In a walking aid's hip unit, a cam pushes a roller follower against a spring. This part guides follower, spring and adjusting nut. Datum: hip axis at the cam's mid-plane; x along the spring, z outward.

- Steel carrier at z = −11.5, ending at x = 38.5: M3 threads at (21, ±18), 4.7 mm holes at (33, ±18). An M4 screw's tip lies flush at (32, 0) and must not press on the guide.
- Follower 22.05 wide, 19.95 high at its front, tapering by 0.55° a side toward the spring, from x = 11.5 to 28.2; travels 6 mm. The 6 mm cam's lobe swings past its front, reaching 17.5 mm from the hip axis.
- Spring 18 across. Nut 20.4 across, 18.4 over flats, moves between x = 71.75 and 80 and must not turn.
- Adjusting screw: 6 mm stem, thrust washer at x = 82; O-ring 10 × 1.5 beyond x = 85.
- Thrust 333 N along x, 130 N sideways, each stride.
- Loose, it must hold the follower against 25 N.
- Room: 24.6 across beyond x = 74; roof at z = 18.8 up to x = 30.
- 20,000 yearly.

The guide takes the whole spring force in one piece, so I mould it in glass-filled nylon. A square channel for the follower runs into a round tube for spring and nut. Both widen toward the mouth at 0.55°, so one core pulls out and leaves the follower 0.2 to 0.3 mm of play.

Two flats, 18.7 mm apart at the far end, stop the nut from turning. Notches at the mouth clear the cam's lobe.

Two 4.5 mm pegs take the thrust: 333 N / 32 mm² = 10 MPa. The force acts 11.5 mm above the carrier, and that 3.8 N m tries to lift the front. The two M3 screws stand there, 17.5 mm ahead of the tipping edge at the carrier's end, and share about 220 N.

A 5 mm hole in the channel's floor gives the carrier's screw tip room, so it can't push the floor onto the follower. A boss over the mouth takes a 3 mm keeper screw that retains the loose follower. The end wall is 3 mm thick, with a 12.5 mm seat for the O-ring.

CAD program (CadQuery, mm):

```python
"""Spring guide. A square channel on four legs, and a tube behind it. Origin and axes are the brief's datum."""

import math
import cadquery as cq

LEAD_IN = 0.3  # chamfer on the pegs' ends
SCREW_D, SCREW_CORE, SCREW_HOLE = 3, 2.5, 3.4  # M3, with its tapping and clearance holes
HIP_OFFSET = 12  # from the hip axis to the middle of the mounting screws' circle
FOOT_Z = -20.5
BOSS_D = 6
BOSS_RIB = 1.4
BOSS_DRAFT = 0.6
MOUNT_PCD = 40
SPACER_L = 5
MOUNT_ANGLES = (0, 135, 225)
CARRIER_T = 4
CARRIER_Z = FOOT_Z + SPACER_L
DECK_Z = CARRIER_Z + CARRIER_T
SHIM_T = 0.5
CAM_R = 9.5
CAM_T = 6
ROLLER_D = 16
ROLLER_X = CAM_R + ROLLER_D / 2
FOLLOWER_NOSE = ROLLER_X - 6
CHANNEL_END, CHANNEL_W, CHANNEL_H, CHANNEL_CORNER, CHANNEL_WALL, CHANNEL_LEAD, CORE_DRAFT = 36, 21.9, 19.8, 0.5, 2.2, 0.4, 0.55  # its size at its inner end
NOTCH_L, NOTCH_W = 3.5, CAM_T + 1.6  # in its sides, for the cam's lobe
KEEPER_L, KEEPER_Z, KEEPER_PLAY = 8, 15.6, 0.3
KEEPER_X = FOLLOWER_NOSE - SCREW_D / 2 - KEEPER_PLAY
COLLAR_X = 80
ADJUST_COLLAR_T = 1.5
STEM_D = 6
GUIDE_OD = 23.6
GUIDE_BORE = 20.8
GUIDE_AF = 18.7
GUIDE_MOUTH = FOLLOWER_NOSE
GUIDE_WALL = 3
GUIDE_NOSE = 3
RING_SEAT_D = 12.5
GUIDE_FLOOR = COLLAR_X + ADJUST_COLLAR_T + SHIM_T
GUIDE_SCREWS, GUIDE_PEGS = ([(x, y) for y in (18, -18)] for x in (21, 33))  # the screws hold it down, the pegs take the spring's thrust
LEG_D = 7
WEB_T = 2
PEG_LEG_D = 5
PEG_D = 4.5
PEG_L = 3
MOUNT_RELIEF_D = 5  # in the channel's floor, over the tip of the mounting screw that lies under it


def polar(r, angle):
    return r * math.cos(math.radians(angle)), r * math.sin(math.radians(angle))


MOUNTS = [polar(MOUNT_PCD / 2, a) for a in MOUNT_ANGLES]
CARRIER_MOUNTS = [(x + HIP_OFFSET, y) for x, y in MOUNTS]


def flare(length, draft):
    """How far a drafted face moves out over a length."""
    return length * math.tan(math.radians(draft))


def rounded(w, h, r):
    """A rectangle with rounded corners."""
    return cq.Sketch().rect(w, h).vertices().fillet(r).reset()


def channel(x):
    """Width and height of the guide's channel, so far from the hip axis."""
    grow = 2 * flare(CHANNEL_END - x, CORE_DRAFT)
    return CHANNEL_W + grow, CHANNEL_H + grow


def guide_bore():
    """The bore for spring and nut, the follower's channel with its lead-in and notches, and the room in front of the mouth."""
    w, h = channel(GUIDE_MOUTH)
    length = GUIDE_FLOOR - CHANNEL_END
    grow = 2 * flare(length, CORE_DRAFT)
    inner = cq.Workplane("YZ", origin=(CHANNEL_END, 0, 0))
    mouth = cq.Workplane("YZ", origin=(GUIDE_MOUTH, 0, 0))

    # a round with two flats, above and below
    flats = inner.rect(2 * GUIDE_BORE, GUIDE_AF + grow).extrude(length, taper=CORE_DRAFT)
    bore = inner.circle((GUIDE_BORE + grow) / 2).extrude(length, taper=CORE_DRAFT).intersect(flats)

    corner = CHANNEL_CORNER + (w - CHANNEL_W) / 2
    passage = mouth.placeSketch(rounded(w, h, corner)).extrude(CHANNEL_END - GUIDE_MOUTH, taper=CORE_DRAFT)
    lead = mouth.placeSketch(
        rounded(w + 2 * CHANNEL_LEAD, h + 2 * CHANNEL_LEAD, CHANNEL_CORNER + 1.5 * CHANNEL_LEAD)
    ).extrude(2 * CHANNEL_LEAD, taper=30)
    notches = mouth.rect(w + 3 * CHANNEL_WALL, NOTCH_W).extrude(NOTCH_L, taper=3)

    spread = 2 * flare(GUIDE_MOUTH, 3)
    room = (
        cq.Workplane("YZ")
        .center(0, 1.5 * CHANNEL_LEAD - CHANNEL_WALL)
        .rect(w + 4 * CHANNEL_WALL + spread, h + 2 * CHANNEL_WALL + spread)
        .extrude(GUIDE_MOUTH, taper=3)
    )
    return bore.union(passage).union(lead).union(notches).union(room)


def guide_nose_bore():
    """The screw's bearing and the friction ring's seat."""
    seat, end = GUIDE_FLOOR + GUIDE_WALL, GUIDE_FLOOR + GUIDE_WALL + GUIDE_NOSE
    return (
        cq.Workplane("XY")
        .polyline([
            (GUIDE_FLOOR, 0),
            (end, 0),
            (end, RING_SEAT_D / 2 + 0.5),
            (end - 0.7, RING_SEAT_D / 2),
            (seat, RING_SEAT_D / 2),
            (seat, STEM_D / 2 + 0.15),
            (GUIDE_FLOOR, STEM_D / 2 + 0.15),
        ])
        .close()
        .revolve(360, (0, 0, 0), (1, 0, 0))
    )


(x0, y), (x1, _) = GUIDE_SCREWS[0], GUIDE_PEGS[0]
seat, end = GUIDE_FLOOR + GUIDE_WALL, GUIDE_FLOOR + GUIDE_WALL + GUIDE_NOSE
root, (w, h) = GUIDE_OD / 2 + flare(GUIDE_FLOOR - CHANNEL_END, CORE_DRAFT), channel(GUIDE_MOUTH)

# the channel's body, cut off at the mouth
guide = (
    cq.Workplane("XY")
    .center(CHANNEL_END / 2 + CHANNEL_WALL, 0)
    .rect(CHANNEL_END, w + 2 * CHANNEL_WALL)
    .extrude(h / 2 + CHANNEL_WALL, both=True, taper=1)
    .edges("|X and >Z")
    .fillet(CHANNEL_WALL)
    .cut(cq.Workplane("XY").box(GUIDE_MOUTH, 100, 100, centered=(False, True, True)))
)

# the tube, and the flat underside of both
tube = (
    cq.Workplane("XY")
    .polyline([
        (CHANNEL_END, 0),
        (end, 0),
        (end, RING_SEAT_D / 2 + 2),
        (seat, RING_SEAT_D / 2 + 2),
        (seat - 0.1, GUIDE_OD / 2 - 1),
        (seat - 1, GUIDE_OD / 2),
        (CHANNEL_END, root),
    ])
    .close()
    .revolve(360, (0, 0, 0), (1, 0, 0))
)
below = cq.Workplane("XY", origin=(0, 0, DECK_Z - 50)).box(300, 100, 50, centered=(True, True, False))
guide = guide.union(tube).cut(below)

# the legs, with the plate and webs that join them
plate = (
    cq.Workplane("XY", origin=((x0 + x1) / 2, 0, 0))
    .placeSketch(rounded(x1 - x0 + LEG_D + 0.6, 2 * y + LEG_D + 0.6, LEG_D / 2 + 0.3))
    .extrude(-WEB_T, taper=1)
)
screw_legs = cq.Workplane("XY").pushPoints(GUIDE_SCREWS).circle(LEG_D / 2).extrude(DECK_Z, taper=1)
peg_legs = cq.Workplane("XY").pushPoints(GUIDE_PEGS).circle(PEG_LEG_D / 2).extrude(DECK_Z, taper=1)
cross_webs = cq.Workplane("XY").pushPoints([(x0, 0), (x1, 0)]).rect(WEB_T, 2 * y).extrude(DECK_Z, taper=1)
side_webs = (
    cq.Workplane("XY")
    .pushPoints([((x0 + x1) / 2, y), ((x0 + x1) / 2, -y)])
    .rect(x1 - x0, WEB_T)
    .extrude(DECK_Z, taper=1)
)
deck = cq.Workplane("XY", origin=(0, 0, DECK_Z))
pegs = deck.pushPoints(GUIDE_PEGS).circle(PEG_D / 2).extrude(-PEG_L)
guide = (
    guide.union(plate)
    .union(screw_legs)
    .union(peg_legs)
    .union(cross_webs)
    .union(side_webs)
    .union(pegs)
    .faces("<Z")
    .edges()
    .chamfer(LEAD_IN)
)

# the keeper screw's boss, with its rib
boss_h = KEEPER_Z - h / 2
boss_grow = 2 * flare(boss_h, BOSS_DRAFT)
boss_base = cq.Workplane("XY", origin=(KEEPER_X, 0, h / 2))
boss = boss_base.circle((BOSS_D + boss_grow) / 2).extrude(boss_h, taper=BOSS_DRAFT)
rib = (
    boss_base.center(BOSS_D / 2, 0)
    .rect(BOSS_D + boss_grow, BOSS_RIB + boss_grow)
    .extrude(boss_h, taper=BOSS_DRAFT)
)
keeper_hole = cq.Solid.makeCone(
    SCREW_CORE / 2 - 0.08, SCREW_CORE / 2, KEEPER_L, cq.Vector(KEEPER_X, 0, KEEPER_Z - KEEPER_L)
)
guide = guide.union(boss.union(rib)).cut(cq.Workplane(obj=keeper_hole))

guide = guide.cut(guide_bore()).cut(guide_nose_bore())

screw_holes = deck.pushPoints(GUIDE_SCREWS).circle(SCREW_HOLE / 2 + 0.1).extrude(-DECK_Z, taper=0.6)
# room for the mounting screw's tip
relief = deck.pushPoints([CARRIER_MOUNTS[0]]).circle(MOUNT_RELIEF_D / 2).extrude(CHANNEL_WALL, taper=3)
guide = guide.cut(screw_holes).cut(relief)

result = guide
```
